Design the guard around four 40 mm propellers on a small quadcopter. Datum: ground, midway between rotors; x forward, z up.

- Rotors: x, y = ±28.3; blades at z 3.4 to 8.0.
- At each rotor it is clamped between a plate (z 21.4, 5 mm hole) and a cross-shaped motor base (z 20.2). Four M1.6 screws lie on an 8.5 circle, at 15° front left, mirrored elsewhere. The cross has R2 blends centred 5.16 from the axis; leads leave by the inboard one. A 3.25 mm clip turns on the axis.
- Bottom plate: z 4.6, M2 at 18.03 along each axis. Camera feet: z 8, M2 at (43, ±10). Screw heads bear at z 1.3.
- USB board, top z 8.9, and bottom plate: 2.2 mm hole at (0, −12.7) against turning. The USB plug passes right, above z 5.87.
- Aerial: 2.8 mm thick, tied at (−36, 0).

Loads: 25 N level or down. Plan limit: 120 × 120. Yearly: 3,000.

The guard must bend in a bump and spring back, so I choose polycarbonate, injection moulded in one piece. All faces draw along z with 0.75° draft on the tall walls, which avoids slides.

Each duct is 42.4 mm in bore at the top and widens slightly downward, leaving at least 1.2 mm around the blades. Its wall is 1.1 mm. A 1.3 mm bumper joins the duct at its flats and stands off at three rounded corners, where a rib passes the load inward. The whole is 109 × 105 mm.

Six sloping struts, 1.15 mm thick and narrowing from 2.3 mm wide at the knee to 2.1 mm at the seat, carry each 1.2 mm seat while leaving the inlet open. A ring on the seat centres the plate. Three bosses underneath locate the motor's blends, and the fourth place is left free for the leads.

The side bridges stop at z 5.6, under the USB plug. A peg keeps the USB board from turning, and paired slots take the aerial's tie.

The part in build123d (millimetres):

```python
"""Guard."""

from functools import cache
from math import cos, radians, sin, sqrt, tan
from build123d import *

ROTOR = 28.3  # each rotor axis from the middle, along x and along y
STACK_PITCH = 25.5  # the whoop standard's M2 square, turned 45 degrees
STACK = STACK_PITCH / sqrt(2)
STACK_AT = [(STACK, 0), (0, -STACK), (-STACK, 0), (0, STACK)]
M2_CLEAR = 2.2
DRAFT = 0.75
PLATE_T, PLATE_Z = 2, 21.4
PLATE_TOP = PLATE_Z + PLATE_T
PAD_HOLE = 5
GUARD_Z, DUCT_TOP, BAND_TOP = 2.6, 8, 9
DUCT_R, DUCT_WALL = 21.2, 1.1
BAND_FLAT, BAND_CORNER, BAND_WALL = 24.2, 11.3, 1.3
BAND_SPAN, LIP_SPAN = (-50, 148), (-13, 133)  # degrees about the rotor, from straight ahead
LIP_RAMP = 35
WEB_W, RIB_W, RIB_BOSS, RIB_TOP = 5.5, 1.2, 2, 7.2
SEAT_R, SEAT_T, SEAT_HOLE, SEAT_BLEND = 7.3, 1.2, 3.8, 1
SEAT_Z = PLATE_Z - SEAT_T
SEAT_WINDOW = 1.8
PILOT_H, PILOT_PLAY, PILOT_LEAD = 0.7, 0.05, 12  # on each seat a ring centres the plate, and three bosses centre and clock the motor
STRUT_W, STRUT_T, STRUT_SLOPE, STRUT_FOOT, KNEE_LEAN = 2.4, 1.15, 29, 1.4, 3.5
STRUT_ROOT = (5.5, 5.8, 21)  # outward, across, height
STRUT_PAIRS = [(0, 0), (120, 0), (240, 12)]  # direction, splay
BUTTON_H = 1.3
FOOT_AT, FOOT_D = (43, 10), 4.4
FLOOR_T, FLOOR_SIDE, FLOOR_NOSE = 1.2, 23, 40
WINDOW, WINDOW_X = (10.5, 8), 27.2
TIE_SLOT, TIE_SLOT_AT = (5, 2), (36, 2.1)
FLOOR_HOLE, FLOOR_HOLE_AT = 7, 9.75
POST_D, POST_TOP, SPRUE_PAD = 4.6, 4.6, 3.6
PEG_D, PEG_AT = 2, (0, -12.7)  # keeps the USB board from turning, and leaves room for a socket on the nut
BRIDGE_END, BRIDGE_MID, BRIDGE_W, BRIDGE_Z, BRIDGE_T = (11, 41.8), 39.8, 2.2, 4.4, 1.2  # the largest micro USB plug, 10.6 x 8.5, passes over it
BOLT_R = 4.25
BOLT_ANGLE = 15
BOLT_CLEAR = 1.8
BASE_LOBE = 3.3
BASE_BLEND = 2
BLEND_AT = (BASE_LOBE / 2 + BASE_BLEND) * sqrt(2)  # from the axis to the centre of each blend of the cross
NUT_H = 1.6
TRAY_T = 1.5
TRAY_TOP = POST_TOP + TRAY_T
USB_BOARD = (9.6, 20, 1.2)
USB_Z = TRAY_TOP + NUT_H  # between two nuts
USB_TOP = USB_Z + USB_BOARD[2]
FROM_BELOW = (Align.CENTER, Align.CENTER, Align.MIN)


def polar(r, angle):
    return r * cos(radians(angle)), r * sin(radians(angle))


def lean(height, angle=DRAFT):
    return height * tan(radians(angle))


def four(x, y):
    return [(x, y), (x, -y), (-x, -y), (-x, y)]


def rounded(corners):
    """A face through corners (x, y, radius)."""
    with BuildSketch() as outline:
        with BuildLine():
            Polyline(*[c[:2] for c in corners], close=True)
        make_face()
        for x, y, radius in corners:
            if radius:
                fillet(outline.vertices().sort_by_distance((x, y, 0))[0], radius)
    face = outline.face()
    return face if face.normal_at().Z > 0 else -face


def turned(*profile):
    """A solid of revolution about z through points (radius, z)."""
    with BuildPart() as body:
        with BuildSketch(Plane.XZ):
            Polygon(*profile, align=None)
        revolve(axis=Axis.Z)
    return body.part


def sector(radius, start, end):
    """A fan about the origin between two angles."""
    with BuildSketch() as fan:
        Polygon((0, 0), *[polar(radius, start + (end - start) * k / 6) for k in range(7)], align=None)
    return fan.sketch


def tent(radius, drop):
    """A leaning drum above the duct, under a roof of three slopes: the struts lie between two of these."""
    out, _, height = STRUT_ROOT
    with BuildPart() as drum:
        with Locations((0, 0, DUCT_TOP)):
            Cone(radius, radius - lean(PLATE_Z - DUCT_TOP, KNEE_LEAN), PLATE_Z - DUCT_TOP, align=FROM_BELOW)
        for direction, _ in STRUT_PAIRS:
            normal = Vector(*polar(sin(radians(STRUT_SLOPE)), direction), cos(radians(STRUT_SLOPE)))
            split(bisect_by=Plane(Vector(*polar(out, direction), height) - normal * drop, z_dir=normal), keep=Keep.BOTTOM)
    return drum.part


def struts():
    """Six flat struts about one rotor axis, each with a knee and a flared foot."""
    out, across, height = STRUT_ROOT
    half, flare = STRUT_W / 2, STRUT_FOOT
    with BuildSketch() as section:
        with BuildLine():
            side = Polyline((0, PLATE_TOP), (half - lean(PLATE_TOP - DUCT_TOP), PLATE_TOP), (half, DUCT_TOP + flare))
            foot = RadiusArc(side @ 1, (half + flare, DUCT_TOP), -1.3 * flare)
            Polyline(foot @ 1, (half + flare, GUARD_Z), (0, GUARD_Z))
            mirror(about=Plane.YZ)
        make_face()
    roots = [Rot(0, 0, direction) * Pos(out, way * across) * Rot(0, 0, way * splay) for direction, splay in STRUT_PAIRS for way in (1, -1)]
    with BuildSketch() as blends:  # where each pair leaves the seat
        Circle(SEAT_R)
        with Locations(*roots):
            Rectangle(out, STRUT_W - 2 * lean(PLATE_TOP - DUCT_TOP))
        crotches = [blends.vertices().sort_by_distance(polar(SEAT_R, direction + way * 30) + (0,))[0] for direction, _ in STRUT_PAIRS for way in (1, -1)]
        fillet(crotches, SEAT_BLEND)
        Circle(SEAT_R - SEAT_T, mode=Mode.SUBTRACT)
        with Locations(*crotches):
            Circle(1.5 * SEAT_BLEND, mode=Mode.INTERSECT)
    with BuildPart() as strips:
        for root in roots:
            extrude(root * Plane.YZ.offset(-out / 2).location * section.sketch, DUCT_R + flare, dir=Plane(root).x_dir)
        extrude(Pos(0, 0, DUCT_TOP) * blends.sketch, PLATE_TOP - DUCT_TOP)
    with BuildPart() as basket:
        add(tent(DUCT_R + DUCT_WALL, 0))
        add(tent(DUCT_R, STRUT_T), mode=Mode.SUBTRACT)
        add(strips.part, mode=Mode.INTERSECT)
    return basket.part


def bumper():
    """Three rounded corners of a hexagon round the duct, with a raised lip over their middle."""
    with BuildSketch() as hexagon:
        RegularPolygon(BAND_FLAT, 6, major_radius=False)
        fillet(hexagon.vertices(), BAND_CORNER)
    with BuildPart() as band:
        with BuildSketch(Plane.XY.offset(GUARD_Z)):
            add(hexagon.sketch)
            offset(hexagon.sketch, -BAND_WALL, mode=Mode.SUBTRACT)
            add(sector(2 * BAND_FLAT, *BAND_SPAN), mode=Mode.INTERSECT)
        extrude(amount=BAND_TOP - GUARD_Z, taper=DRAFT)
        with BuildPart(mode=Mode.INTERSECT):  # the lip runs out in a ramp at each end
            Cylinder(2 * BAND_FLAT, DUCT_TOP, align=FROM_BELOW)
            extrude(Pos(0, 0, DUCT_TOP) * sector(1.5 * BAND_FLAT, *LIP_SPAN), 2 * (BAND_TOP - DUCT_TOP), dir=(0, 0, 1), taper=90 - LIP_RAMP)
    return band.part


def boss(diameter, top):
    """A boss of the guard, drafted both ways from the parting."""
    r = diameter / 2
    return turned((r - lean(GUARD_Z - BUTTON_H), BUTTON_H), (r, GUARD_Z), (r - lean(top - GUARD_Z), top), (0, top), (0, BUTTON_H))


@cache
def duct():
    """The front left duct with bumper, struts and motor seat, about its rotor axis."""
    spread = lean(DUCT_TOP - GUARD_Z)
    corner = (BAND_FLAT - BAND_CORNER) / cos(radians(30)) + BAND_CORNER
    inner = DUCT_R + DUCT_WALL / 2
    with BuildPart() as ring:
        add(turned((DUCT_R, DUCT_TOP), (DUCT_R + spread, GUARD_Z), (DUCT_R + DUCT_WALL + spread, GUARD_Z), (DUCT_R + DUCT_WALL, DUCT_TOP)))
        add(bumper())
        with BuildSketch(Plane.XY.offset(GUARD_Z)):  # webs across the narrow gap between the bumper's flats and the duct
            with PolarLocations(0, 4, -30, 240):
                with Locations((DUCT_R + DUCT_WALL, 0)):
                    Rectangle(2 * (BAND_FLAT - BAND_WALL / 2 - DUCT_R - DUCT_WALL), WEB_W)
            Circle(inner, mode=Mode.SUBTRACT)
            add(sector(2 * BAND_FLAT, BAND_SPAN[0], BAND_SPAN[1] - 0.5), mode=Mode.INTERSECT)
        extrude(amount=DUCT_TOP - GUARD_Z, taper=DRAFT)
        with BuildSketch(Plane.XY.offset(GUARD_Z)):  # a rib with an ejector boss in each corner
            with PolarLocations((inner + corner - BAND_WALL / 2) / 2, 3, 0, 180):
                Rectangle(corner - BAND_WALL / 2 - inner, RIB_W)
                Circle(RIB_BOSS / 2)
        extrude(amount=RIB_TOP - GUARD_Z, taper=DRAFT)
        add(struts())
        with BuildSketch(Plane.XY.offset(SEAT_Z)):
            Circle(SEAT_R)
        extrude(amount=SEAT_T)
        with BuildSketch(Plane.XY.offset(PLATE_Z)):  # pilot in the plate's hole
            Circle(PAD_HOLE / 2 - PILOT_PLAY)
        extrude(amount=PILOT_H, taper=PILOT_LEAD)
        with BuildSketch(Plane.XY.offset(SEAT_Z)):  # pilots in the blends of the motor's cross; its leads leave by the fourth
            with PolarLocations(BLEND_AT, 3, BOLT_ANGLE - 45, 270):
                Circle(BASE_BLEND - PILOT_PLAY)
        extrude(amount=PILOT_H, dir=(0, 0, -1), taper=PILOT_LEAD)
        with BuildSketch(Plane.XY.offset(PLATE_Z)):
            Circle(SEAT_HOLE / 2)
            with PolarLocations(BOLT_R, 4, BOLT_ANGLE):
                Circle(BOLT_CLEAR / 2)
            with PolarLocations(BLEND_AT, 4, BOLT_ANGLE + 45):
                Circle(SEAT_WINDOW / 2)
        extrude(amount=2 * SEAT_T, both=True, mode=Mode.SUBTRACT)
    return ring.part


def all_corners(front_left):
    """A shape about the front left rotor axis, placed there and mirrored to the other three."""
    first = Pos(ROTOR, ROTOR) * front_left
    second = first.mirror(Plane.XZ)
    return [first, second, second.mirror(Plane.YZ), first.mirror(Plane.YZ)]


@cache
def bridge_outline():
    x, y = BRIDGE_END
    with BuildSketch() as bridges:
        for side in (1, -1):
            with BuildLine(mode=Mode.PRIVATE):
                bow = ThreePointArc((-x, side * y), (0, side * BRIDGE_MID), (x, side * y))
            SlotArc(bow, BRIDGE_W)
        with Locations(*four(ROTOR, ROTOR)):
            Circle(DUCT_R + DUCT_WALL / 2, mode=Mode.SUBTRACT)
    return bridges.sketch


def floor_outline():
    x, y = FOOT_AT
    nose = [(x + FOOT_D / 4, y, 0), (x + FOOT_D / 4, y - FOOT_D / 2 - 0.5, 2), (FLOOR_NOSE, y / 2 - 1, 4)]
    quarter = nose[::-1] + [(ROTOR, ROTOR, 0), (y, FLOOR_SIDE + 4, 0), (y / 2 - 1, FLOOR_SIDE, 3)]
    half = quarter + [(-a, b, r) for a, b, r in reversed(quarter)]
    with BuildSketch() as floor:
        add(rounded(half + [(a, -b, r) for a, b, r in reversed(half)]))
        with Locations(*four(ROTOR, ROTOR)):
            Circle(DUCT_R + DUCT_WALL / 2, mode=Mode.SUBTRACT)
        with Locations((WINDOW_X, 0), (-WINDOW_X, 0)):
            RectangleRounded(*WINDOW, 1, mode=Mode.SUBTRACT)
        with Locations(*four(*TIE_SLOT_AT)):
            RectangleRounded(*TIE_SLOT, 0.6, mode=Mode.SUBTRACT)
        with PolarLocations(FLOOR_HOLE_AT, 4, 45):
            Circle(FLOOR_HOLE / 2, mode=Mode.SUBTRACT)
    return floor.sketch


@cache
def make_guard():
    with BuildPart() as guard:
        extrude(Pos(0, 0, GUARD_Z) * floor_outline(), FLOOR_T, dir=(0, 0, 1))
        add(all_corners(duct()))
        extrude(Pos(0, 0, BRIDGE_Z) * bridge_outline(), BRIDGE_T, dir=(0, 0, 1))
        add(boss(SPRUE_PAD, GUARD_Z + FLOOR_T))
        with Locations((*PEG_AT, GUARD_Z)):
            Cone(PEG_D / 2 + lean(USB_TOP - GUARD_Z), PEG_D / 2, USB_TOP - GUARD_Z, align=FROM_BELOW)
        for places, diameter, top in ((four(*FOOT_AT), FOOT_D, DUCT_TOP), (STACK_AT, POST_D, POST_TOP)):
            with Locations(*places):
                add(boss(diameter, top))
                with Locations((0, 0, BUTTON_H)):
                    Cone(M2_CLEAR / 2, M2_CLEAR / 2 + lean(top - BUTTON_H), top - BUTTON_H, align=FROM_BELOW, mode=Mode.SUBTRACT)
    return guard.part


result = make_guard()
```
